Outlet air at up to 12 bar pushes up on a flexible wall in a pressure regulator, and a spring pushes down on it; the wall must seal at rim and centre while its middle moves 3 mm down and 1.5 mm up. Taking the body's ledge as datum, the rim lies in a 48.4 mm recess around a 42 mm opening, under a ring of 40 mm bore whose underside is 1.2 mm up and steps up a further 1 mm outside 44.8 mm. At the centre a 17 mm flange below and a 30 mm plate above stand 1.2 mm apart around a 9 mm shoulder. The plate's lower edge is rounded to 0.8 mm and that of the ring's bore to 1 mm, which makes room for the roots of a fold between them. A polyester ply, 0.3 mm thick and 46.4 mm across, lies on the spring side and carries the tension. The air may hold oil, at 0 to 50 °C; 20,000 a year.

Nitrile rubber stands the oil, and compression moulding it onto the ply joins the two without glue. The rubber is 0.9 mm thick and, with the ply, fills the 1.2 mm gaps.

A flat sheet would have to stretch over the travel. I mould a rolling fold, centred on 35 mm, into the free ring between plate and support ring. It bulges toward the spring, so air fills it from below and the ply takes the load. The effective area is about 962 mm², or 1,150 N at 12 bar.

Rim and eye are each 0.3 mm thicker on the pressure side, so clamping squeezes them into a seal. A bead 1 mm high at the rim hooks behind the ring's step and keeps the edge from being pulled inward.

CAD program (build123d, mm):

```python
"""Diaphragm. Moulded onto its ply. Eye and rim are pinched, and the rim's bead hooks behind the support ring."""

from build123d import *

CHAMBER_D = 42
DIAPHRAGM_D = 48
DIAPHRAGM_T = 1.2
FOLD_D, FOLD_R, PLY_D, PLY_T, BEAD_BORE, BEAD_H, PINCH = 35, 2.4, 46.4, 0.3, 44.8, 1, 0.3
RELIEF_SHOULDER = 9
CUT = Mode.SUBTRACT


def turned(*outline, mode=Mode.ADD):
    """Revolves an outline of (r, z) about z."""
    with BuildSketch(Plane.XZ) as section:
        Polygon(*outline, align=None)
    add(Solid.revolve(section.sketch.face(), 360, Axis.Z), mode=mode)


def diaphragm_form(depth, d):
    """A disc with the rolling fold, that far under the diaphragm's top face."""
    top = DIAPHRAGM_T - depth
    with BuildPart() as form:
        with BuildSketch(Plane.XZ) as section:
            Polygon((0, -FOLD_R), (d / 2, -FOLD_R), (d / 2, top), (0, top), align=None)
            with Locations((FOLD_D / 2, DIAPHRAGM_T - 0.2)):
                Circle(FOLD_R - depth)
            fillet([v for v in section.vertices() if abs(v.Y - top) < 0.01 and 1 < v.X < d / 2 - 1], 0.8 + depth)
        revolve(axis=Axis.Z)
    return form.part


rim, land, eye, bead = DIAPHRAGM_D / 2, CHAMBER_D / 2, RELIEF_SHOULDER / 2, DIAPHRAGM_T + BEAD_H
with BuildPart() as diaphragm:
    add(diaphragm_form(PLY_T, DIAPHRAGM_D))
    add(diaphragm_form(DIAPHRAGM_T, DIAPHRAGM_D), mode=CUT)
    turned((land, 0), (land, -PINCH), (rim, -PINCH), (rim, bead), (BEAD_BORE / 2, bead), (BEAD_BORE / 2, DIAPHRAGM_T), (PLY_D / 2, DIAPHRAGM_T), (PLY_D / 2, 0))
    turned((eye + 0.5, 0), (eye + 1, -PINCH), (eye + 3, -PINCH), (eye + 3.5, 0))
    Hole(eye)

result = diaphragm.part
```
